Three chips in a row on a switch's circuit board, 48 mm apart and 17 mm square, each give off 3 W and need cooling without a fan, in a vented case that stands in air of up to 60 °C. Measured from the board's top under the middle chip, six M3 tapped spacers, 4 mm high, stand at x ±24, y ±24 and at x ±64, y 0, and soft pads fill the space above the chips up to that height. Neighbouring parts begin 74 mm to the left, 101 mm to the right and 35.5 mm to the front; the vented rear wall is 48 mm behind, and the cover 33.4 mm up, less 1 mm when something is stacked on it. Shipping shocks reach 60 g, and 50,000 are made a year.

Still air calls for surface and wide gaps, and a constant section suits extrusion: aluminium 6063, sawn to 69 mm, drilled and clear anodised. Eighteen fins, 23 mm high on a 4 mm base, give about 0.065 m². At 5 W/m²K the 9 W raise it by 9 / (5 x 0.065) = 28 K over the air in the case.

The screws set the fin pitch. At 8 mm, with 1.6 mm fins, all six holes fall in the middle of a gap, and the 6.4 mm between fins takes a 5.6 mm screw head. The fins run front to back, so their gaps open towards the rear vents. Their tips are 31 mm above the board, 2.4 mm under the cover.

The sink weighs 225 g, so a 60 g shock pulls with 0.225 x 60 x 9.81 = 132 N, or 22 N a screw if shared evenly.

The model, in FreeCAD:

```python
"""Long heat sink. The origin is the middle of its underside, 4 mm above the board's top."""

import FreeCAD as App
import Part
from FreeCAD import Vector

M3_CLEAR = 3.4
FIN_T, FIN_PITCH, FIN_H, FIN_R, SINK_BASE, SINK_L = 1.6, 8, 23, 0.4, 4, 69
LONG_SINK = dict(fins=18, holes=[(x, y) for x in (-24, 24) for y in (-24, 24)] + [(-64, 0), (64, 0)])


def make_sink(fins, holes):
    width = (fins - 1) * FIN_PITCH + FIN_T
    corner = Vector(-width / 2, -SINK_L / 2, 0)
    block = Part.makeBox(width, SINK_L, SINK_BASE + FIN_H, corner)
    gaps = [
        Part.makeBox(FIN_PITCH - FIN_T, SINK_L, FIN_H, corner + Vector(FIN_T + i * FIN_PITCH, 0, SINK_BASE))
        for i in range(fins - 1)
    ]
    sink = block.cut(gaps)
    long_edges = [e for e in sink.Edges if abs(e.tangentAt(e.FirstParameter).y) > 0.99]
    sink = sink.makeFillet(FIN_R, long_edges)
    return sink.cut([Part.makeCylinder(M3_CLEAR / 2, SINK_BASE, Vector(x, y, 0)) for x, y in holes])


result = make_sink(**LONG_SINK)
Part.show(result)
```
